A helicopter's engine hangs between two side plates, and one of these parts fills the gap at each of its four mounts. From the engine's middle plane, the mount's flat face, 34 mm in diameter with an M8 thread, lies at 90 mm, and the inner face of the 3 mm side plate at 120 mm. The drive belt pulls the engine with 1.7 kN, which puts about 1.5 kN across each rear mount, and the pulleys must not be drawn together; at the rear, the end of a jack screw also presses on the part from the side to set the belt. The bay is hot and shakes, and 120 are needed a year.

Rubber would quieten the engine, but it would give under the belt's pull and slacken the belt. The mount is therefore solid: a plain sleeve 30 mm long, clamped by an M8 screw through a 9 mm bore.

Its diameter matches the mount's face, 34 mm. Across 30 mm, 1.5 kN makes at most 45 Nm, and a screw force of about 10 kN keeps the joint closed. A sleeve of 20 mm would need half as much again. To hold the side load by friction at 0.12 takes 12.5 kN, which an M8 screw also gives.

I turn it from 7075-T6 bar. That is light and hard enough for the jack screw's end, and its round outside gives the screw a seat however the sleeve is turned. Both ends are faced square and chamfered, and all four are alike, so none can be fitted in the wrong place.

CAD program (CadQuery, mm):

```python
"""Engine spacer. The engine is bolted solid, so that the belt's pull of 1700 N can't draw the pulleys together.

z = 0 is the mount's face, 90 mm from the engine's middle plane; z runs out to the side plate."""

import cadquery as cq

CLEAR = {3: 3.4, 4: 4.5, 5: 5.5, 6: 6.6, 8: 9, 10: 11, 14: 15}  # ISO 273 clearance holes
LEAD = 0.5  # lead-in chamfer
BEAM = 25
BEAM_Y = 107.5
MOUNT_SPAN = (90, BEAM_Y + BEAM / 2)
MOUNT_HIGH = MOUNT_SPAN[1] - MOUNT_SPAN[0]

result = (
    cq.Workplane("XY")
    .circle(34 / 2)
    .extrude(MOUNT_HIGH)
    .edges("%CIRCLE")
    .chamfer(LEAD)
    .faces(">Z")
    .workplane()
    .hole(CLEAR[8])
)
```
